A camera quadcopter carries its GPS receiver on the deck of its body, beside open windows to the electronics. We need the cover for that deck. It comes off by hand for service and must stay on in flight and in falls on grass.

Measure z from the ground and y from the middle of the craft, nose toward −y. The deck's edge runs through half widths of 22.3, 23.1, 23.1 and 22.3 mm at y = −34, −4, 26 and 56, at heights of 30.6, 32.3, 32.1 and 29.8. It ends at the nose panel, near y = −60, and at a tail swept back 27° a side to a point near y = 82. A notch 8 mm wide there admits a fingernail.

The receiver's aerial, 18 mm square at y = −32, reaches z = 33.3 and looks at the sky. Four deck slots, 6.3 mm long, lie at y = −30 and 54. Their outer faces are at x = ±16.1, set back to ±16.7 in the top 1.2 mm, and each has a ledge whose underside is 3.7 mm below the deck. Yearly need: 100,000.

The aerial has to see through the cover, so it is plastic: ABS, injection moulded, 1.1 mm thick at the crown. The rim follows the deck's edge. From there a sloping shoulder rises to a crowned top, which clears the corners of the aerial by about 0.5 mm.

Four tabs reach down through the deck's slots. Each is 5.8 mm wide and 1.5 mm thick, thinned to 1.0 mm above a barb that stands out 0.5 mm. The barb reaches 0.4 mm under its ledge. Springing back that far over a free length of about 6.5 mm strains the tab by some 2%, which ABS stands for occasional use.

A square barb would have to be released from inside. I slope its back at 45°, so a pull at the tail notch cams the tabs free. The barb's tip is chamfered to lead it in. The notches over the barbs face sideways, so the mould needs four slides.

The part in CadQuery (millimetres):

```python
"""Canopy."""

import math
import cadquery as cq

WALL = 1.2
SEAM = 19  # the seam: the level at which NOSE_Y and TAIL_Y are measured
BODY_ROWS = [(-64, 21.0, 20.0, 26.5, 16.0, 30.8, 31.6, 5.0),
             (-34, 23.8, 22.3, 30.6, 16.8, 34.7, 36.3, 4.2),
             (-4, 24.9, 23.1, 32.3, 17.4, 36.4, 38.5, 4.0),
             (26, 24.7, 23.1, 32.1, 17.9, 36.3, 38.6, 4.0),
             (56, 23.5, 22.3, 29.8, 18.4, 34.1, 36.6, 4.1),
             (86, 21.5, 20.6, 25.6, 18.0, 30.0, 33.0, 4.4)]
NOSE_Y, NOSE_TILT = -57.5, 11.5  # the joint behind the nose panel, at the seam
TAIL_Y, TAIL_SWEEP, TAIL_LEAN = 84, 27, 9  # the pointed tail, at the seam
CATCHES, TAB_X, TAB_W, TAB_NECK, TAB_BARB, CATCH_TOP, CATCH_DROP = [-30, 54], 15, 6, 1.0, 0.5, 1.2, 3.7


def tan(degrees):
    return math.tan(math.radians(degrees))


def row_at(y):
    """The body's sizes at y, on the curve through its rows."""
    weights = [math.prod((y - b[0]) / (a[0] - b[0]) for b in BODY_ROWS if b is not a) for a in BODY_ROWS]
    return [sum(weight * row[k] for weight, row in zip(weights, BODY_ROWS)) for k in range(8)]


def rib(x, y, width, length, root, tip, draft):
    """A rib from z = root down to z = tip, width (x) by length (y) at its tip."""
    height = root - tip
    grow = height * tan(draft)
    return (cq.Workplane(cq.Plane((x, y, root), (1, 0, 0), (0, 0, -1)))
            .rect(width + 2 * grow, length + 2 * grow)
            .extrude(height, taper=draft))


def crown_section(row):
    """The canopy across the body: a land, a sloping shoulder and a small step on each side of the crowned top."""
    y, _, shoulder_x, shoulder_z, crease_x, crease_z, crown = row[:7]
    return (cq.Workplane("XZ", origin=(0, y, 0))
            .moveTo(shoulder_x, shoulder_z + 0.04)
            .lineTo(shoulder_x - 0.15, shoulder_z + 0.7)
            .sagittaArc((crease_x + 0.4, crease_z - 0.6), -0.25)
            .lineTo(crease_x, crease_z)
            .threePointArc((0, crown), (-crease_x, crease_z))
            .lineTo(-crease_x - 0.4, crease_z - 0.6)
            .sagittaArc((-shoulder_x + 0.15, shoulder_z + 0.7), -0.25)
            .lineTo(-shoulder_x, shoulder_z + 0.04)
            .close().val())


def crown_room_section(row):
    y, _, shoulder_x, shoulder_z, crease_x, crease_z, crown = row[:7]
    foot, knee = (shoulder_x - 0.7, shoulder_z - 0.6), (crease_x - 0.4, crease_z - 1.4)
    return (cq.Workplane("XZ", origin=(0, y, 0))
            .moveTo(*foot)
            .sagittaArc(knee, -0.25)
            .threePointArc((0, crown - 1.1), (-knee[0], knee[1]))
            .sagittaArc((-foot[0], foot[1]), -0.25)
            .close().val())


def hull(sections, inset=0):
    """A loft along the body, cut to the pointed tail."""
    body = cq.Workplane(obj=cq.Solid.makeLoft(sections))
    for side in (1, -1):
        face = cq.Plane((0, TAIL_Y, SEAM), normal=(side * tan(TAIL_SWEEP), 1, tan(TAIL_LEAN)))
        body = body.cut(cq.Workplane(face).workplane(offset=-inset).rect(300, 300).extrude(100))
    return body


def ahead_of_nose():
    """All that lies in front of the nose panel's joint."""
    nose = cq.Plane((0, NOSE_Y, SEAM), (1, 0, 0), (0, -1, -tan(NOSE_TILT)))
    return cq.Workplane(nose).rect(200, 200).extrude(100)


def canopy_tabs(y):
    """A pair of snap tabs, and the notch in each that leaves its barb, whose back slopes at 45 degrees so that it pulls out."""
    deck = row_at(y)[3]
    tip, thick = deck - CATCH_DROP - 1.8, TAB_NECK + TAB_BARB
    tab = (rib(TAB_X + thick / 2, y, thick, TAB_W - 0.2, deck + 6, tip, draft=0.6)
           .faces("<Z").edges(">X").chamfer(0.9))
    neck, barb, top = TAB_X + TAB_NECK, deck - CATCH_DROP, deck - CATCH_TOP + 0.2
    notch = (cq.Workplane("XZ", origin=(0, y, 0))
             .polyline([(neck, top), (neck, barb), (neck + 1, barb - 1), (neck + 40, barb - 1), (neck + 40, top)])
             .close()
             .extrude(TAB_W / 2 + 1, both=True))
    return tab.mirror("YZ", union=True), notch.mirror("YZ", union=True)


canopy = hull([crown_section(row) for row in BODY_ROWS])
room = hull([crown_room_section(row) for row in BODY_ROWS], WALL)
for y in CATCHES:
    tabs, notches = canopy_tabs(y)
    below = cq.Workplane("XY", origin=(0, y, row_at(y)[3] - 9)).box(60, 10, 10, centered=(True, True, False))
    canopy = canopy.union(tabs.intersect(below)).cut(notches)
    room = room.cut(tabs)

result = canopy.cut(room).cut(ahead_of_nose())
```
